- Winding of a centre-tapped choke that makes two transformer groups share a load equally: 140 A into each end, 280 A out of the tap. 60 a year.
- It goes round a ring core in insulating cups: 92 mm outside, 46 mm bore, 36 mm high, edges rounded to 4.5 mm. The iron section is 485 mm².
- The groups may differ by 1.05 V at 50 Hz; the iron must stay under 1.7 T.
- Equal currents must cancel in the core.
- A 38 mm pilot enters the bore from each side. Outside, keep within a radius of 55 mm.
- Datum: core centre, z along its axis. Three upright lug barrels stand behind the coil at a radius of 45 mm, with their lower ends at z = −67: the ends at ±90° (50 mm², 19 mm long), the tap at 0° (95 mm², 25 mm long).
- Natural air cooling.

The voltage sets the turns. With six, 1.05 V gives 1.05/(4.44 × 50 × 6 × 0.000485) = 1.63 T. Four would ask for 2.4 T and saturate the core. So it is 3 + 3 turns, tapped in the middle.

A single round wire of 40 mm² would be 7 mm thick, too stiff for edges of 4.5 mm. I wind four copper strips of 2.24 × 4.5 mm in hand, laid flat. Together they have 40 mm², which is 3.5 A/mm².

Six turns of four strips put 24 strips through the bore. At 4.9 mm each, with their glass covering, they take 118 mm of the 126 mm circumference. They fit in one layer, and the bore stays 40 mm wide for the 38 mm pilot.

Nothing is joined on the coil. Every strip runs on as a tail: four to each end lug, and eight to the tap, four from either half. The tails leave the rim, are gathered into a straight bundle and enter the barrels behind the coil.

CAD program (FreeCAD, mm):

```python
"""Output choke winding."""

import FreeCAD as App
import Part
from FreeCAD import Vector

HEXAGON = {4: (7, 2.8, 3.2), 5: (8, 3.5, 4.7), 6: (10, 4, 5.2), 8: (13, 5.3, 6.8), 10: (16, 6.4, 8.4), 12: (18, 7.5, 10.8)}  # flats, head, nut
WASHER = (8.4, 16, 1.6)
WIRE = (2.24, 4.5)
FORM_PLAY = 0.5
TIE = (1, 16)
CHOKE_CORE_R, CHOKE_CORE_H = (26, 43), 30
CUP_WALL, CUP_FLOOR, CUP_CORNER = 2, 3, 4.5  # the corners are twice the strip's thickness
CUP_R = (CHOKE_CORE_R[0] - CUP_WALL - 2 * FORM_PLAY, CHOKE_CORE_R[1] + CUP_WALL + 2 * FORM_PLAY)
CHOKE_WIRES, CHOKE_WIRE_PITCH, CHOKE_BUILD = 24, 4.9, 3  # one layer of glass-covered strips through the bore of each choke
CHOKE_R, CHOKE_H = CUP_R[1] + CHOKE_BUILD, CHOKE_CORE_H + 2 * (CUP_FLOOR + CHOKE_BUILD)
DISC_T = 6
TAIL_R = 45
TAIL_STRAIGHT = 3
ANGLE_LUG = {1: (15, 8.5, 13), 2: (16, 10, 15), 4: (20, 14, 19), 8: (26, 18, 25)}  # tube lugs of 16, 25, 50 and 95 mm2, by the strips in them: the palm's width, the barrel across and long
LUG_THROAT = (7, 12)
TAB_Z = HEXAGON[8][2] + WASHER[2]  # a lug lies on its bolt's own nut, so that no contact is pressed through the laminate
CHOKE_INSULATOR_H = 60  # a choke stands so far off the panel that its tails can be gathered behind it
CHOKE_SEAT = CHOKE_INSULATOR_H + DISC_T
CHOKE_MID = CHOKE_SEAT + CHOKE_H / 2
ORIGIN, AXIS = Vector(0, 0, 0), Vector(0, 0, 1)


def pair(pitch):
    return [-pitch / 2, pitch / 2]


def ring(inner, outer, height):
    """A ring about the z axis, half of it below the origin."""
    base = Vector(0, 0, -height / 2)
    return Part.makeCylinder(outer, height, base).cut(Part.makeCylinder(inner, height, base))


def rounded_ring(inner, outer, height, corner):
    piece = ring(inner, outer, height)
    return piece.makeFillet(corner, [e for e in piece.Edges if isinstance(e.Curve, Part.Circle)])


def rectangle(angle, x, y, z, deep, wide):
    """A level rectangle about the point x, y, z, turned about the z axis."""
    turned = App.Rotation(AXIS, angle)
    corners = [(-1, -1), (1, -1), (1, 1), (-1, 1), (-1, -1)]
    return Part.makePolygon([turned.multVec(Vector(x + i * deep / 2, y + j * wide / 2, z)) for i, j in corners])


def bundle(strips):
    """The section of so many strips in a lug's barrel: they lie in one pile, or from four in two."""
    piles = 1 if strips < 4 else 2
    return strips // piles * WIRE[0], piles * WIRE[1]


def choke_tail(strips, turns, tab):
    """The strips of these turns leave the rim side by side, and are gathered into the lug in the direction tab."""
    (deep, wide), barrel = bundle(strips * len(turns)), ANGLE_LUG[strips * len(turns)][2]
    neck, share = TAB_Z + LUG_THROAT[1] + barrel + TAIL_STRAIGHT - CHOKE_MID, wide / len(turns)
    length = barrel + TAIL_STRAIGHT
    tail = Part.makeBox(deep, wide, length, Vector(TAIL_R - deep / 2, -wide / 2, neck - length)).rotated(ORIGIN, AXIS, tab)
    x, row = CHOKE_R - TIE[0], (strips - 1) * CHOKE_WIRE_PITCH + WIRE[1]
    pieces = []
    for k, turn in enumerate(turns):
        rim = Part.makeBox(CHOKE_BUILD, row, CHOKE_CORE_H / 2, Vector(x - CHOKE_BUILD / 2, -row / 2, -CHOKE_CORE_H / 2))
        pieces.append(rim.rotated(ORIGIN, AXIS, turn))
        pieces.append(Part.makeLoft([
            rectangle(turn, x, 0, -CHOKE_CORE_H / 2, CHOKE_BUILD, row),
            rectangle(tab, TAIL_R, (k + 0.5) * share - wide / 2, neck, deep, share),
        ], True, True))
    return tail.multiFuse(pieces)


strips = 4

(inner, outer), turns = CUP_R, CHOKE_WIRES // strips
step = 360 / turns
end = (turns // 4 + 0.5) * step

winding = rounded_ring(inner - CHOKE_BUILD, outer + CHOKE_BUILD, CHOKE_H, CUP_CORNER + CHOKE_BUILD)
winding = winding.cut(rounded_ring(inner, outer, CHOKE_H - 2 * CHOKE_BUILD, CUP_CORNER))

# the strips are closed in the bore, apart at the rim, and held there by the tie
seam = step / 2 + 4  # within a strip, so that no face in a gap is split
bore = Part.makeCylinder(inner + 2, 2 * CHOKE_H, Vector(0, 0, -CHOKE_H)).rotated(ORIGIN, AXIS, seam)
kept = [ring(outer - TIE[0], outer + TIE[0], TIE[1]).rotated(ORIGIN, AXIS, seam)]
for turn in range(turns):
    for k in range(strips):
        y = (k - (strips - 1) / 2) * CHOKE_WIRE_PITCH
        strip = Part.makeBox(outer + inner, WIRE[1], 2 * CHOKE_H, Vector((outer - inner) / 2, y - WIRE[1] / 2, -CHOKE_H))
        kept.append(strip.rotated(ORIGIN, AXIS, (turn + 0.5) * step))
winding = winding.common(bore.multiFuse(kept))

tails = [choke_tail(strips, [-end], -90), choke_tail(strips, [end], 90), choke_tail(strips, pair(step), 0)]
result = winding.multiFuse(tails).removeSplitter()
Part.show(result)
```
